- Carries one side of a wheeled carriage, hangs under two cross beams and must keep the carriage captive.
- Datum: front end, underside, wheel centre line. The running surface is 4 mm up.
- Wheels: 100 mm diameter, 30 wide, 917 apart, 410 N at most each. Their axles enter from inboard.
- Guide rollers run 35.5 mm outboard, 55 to 69 mm up.
- Bolts from above, 5 mm outboard, in pairs 104 apart: M12 at 1,840 (beam), 3,940 (beam and buffer) and 255 (buffer), with 1,010 N lengthwise from each buffer, 54 mm up; M8 at 2,372 for a flag that hangs 60 mm down inside.
- Outboard hangers: M8 at heights 115 and 165, at 25, 1,050, 2,075, 3,100 and 4,125. The first and last bolts also hold the end members, inside the web.
- A 20 mm port in the web at 330, 115 mm up, and a 13.5 mm sling hole in the upper flange at 4,075, in line with the bolts.
- Wheels reach 1,285 mm beyond the front beam.
- The powder oven takes 3 m.
- 40 a year.

A channel open toward the carriage does all the jobs: the lower flange is the track, the web guides the rollers and the upper flange stops the carriage lifting out. It is laser cut and folded from 4 mm S235, with every hole cut in the flat. At 4,150 mm it is too long for the oven, so it is painted wet.

The 200 mm depth takes the wheel, whose top is at 104 mm, and the flag above it with 32 mm between. The 65 mm flange reaches 10 mm past the wheel's inner side.

A buffer bends a flange most. Its 1,010 N act 142 mm under the upper flange, and so load the two bolts, 104 mm apart, with about 1,380 N each, one down and one up. At 31 mm from the web and spread over 100 mm, that gives some 160 MPa, which S235 holds with its 235 MPa. The wheel bends the lower flange less. With 410 N acting 36 mm from the web and spread over 100 mm, the stress is 55 MPa. Over the front beam, 410 N at both wheels and the rail's own weight give about 850 Nm, only some 13 MPa in so deep a section.

CAD program (CadQuery, mm):

```python
"""Near rail. Origin: the middle of its length, on the outside of the web and the underside. The front end is at x = -2075, the wheel centre line at y = 40."""

import cadquery as cq

THICK = 4
CLEAR = {4: 4.5, 5: 5.5, 6: 6.6, 8: 9, 10: 11, 12: 13.5}  # ISO 273 medium
HEIGHT = 2500
SPAN = 2100
TUBE = 80
RAIL_TOP = HEIGHT - TUBE
RAIL_L, RAIL_X, RAIL_Y, RAIL_H, RAIL_FLANGE = 4150, 235, 570, 200, 65
RAIL_Z = RAIL_TOP - RAIL_H
RAIL_BOLT_Y, RAIL_PAIR = 535, 104  # bolts in the top flange stand in pairs
BUFFER_X, FLAG_X = -1585, 532  # middles of their pairs of bolts
PORT_X, PORT_Z, PORT_D, SLING_X = -1510, 2335, 20, 2235
HANGER_PITCH = 1025
HANGER_XS = [RAIL_X + HANGER_PITCH * k for k in range(-2, 3)]
HANGER_BOLTS_Z = (2335, 2385)
BOTH = (-1, 1)


def pierce(body, plane, d, points):
    """Holes through the one wall that lies under the plane."""
    return body.copyWorkplane(plane).pushPoints(points).circle(d / 2).cutBlind(-THICK)


def channel(length, width, flange, t):
    """A folded U along X, its back on the XZ plane and its flanges toward +Y."""
    inside = (
        cq.Workplane("XY", origin=(0, t, t))
        .box(length, flange, width - 2 * t, centered=(True, False, False))
        .edges("|X and <Y")
        .fillet(t)
    )
    return (
        cq.Workplane("XY")
        .box(length, flange, width, centered=(True, False, False))
        .edges("|X and <Y")
        .fillet(2 * t)
        .cut(inside)
    )


top = cq.Workplane("XY", origin=(0, 0, RAIL_H))
web = cq.Workplane("XZ")
bolt_y = RAIL_Y - RAIL_BOLT_Y

rail = channel(RAIL_L, RAIL_H, RAIL_FLANGE, THICK)
for x, size in ((0, 12), (SPAN, 12), (BUFFER_X, 12), (FLAG_X, 8)):
    rail = pierce(rail, top, CLEAR[size], [(x - RAIL_X + s * RAIL_PAIR / 2, bolt_y) for s in BOTH])
rail = pierce(rail, web, CLEAR[8], [(x - RAIL_X, z - RAIL_Z) for x in HANGER_XS for z in HANGER_BOLTS_Z])
rail = pierce(rail, top, CLEAR[12], [(SLING_X - RAIL_X, bolt_y)])
rail = pierce(rail, web, PORT_D, [(PORT_X - RAIL_X, PORT_Z - RAIL_Z)])

result = rail
```
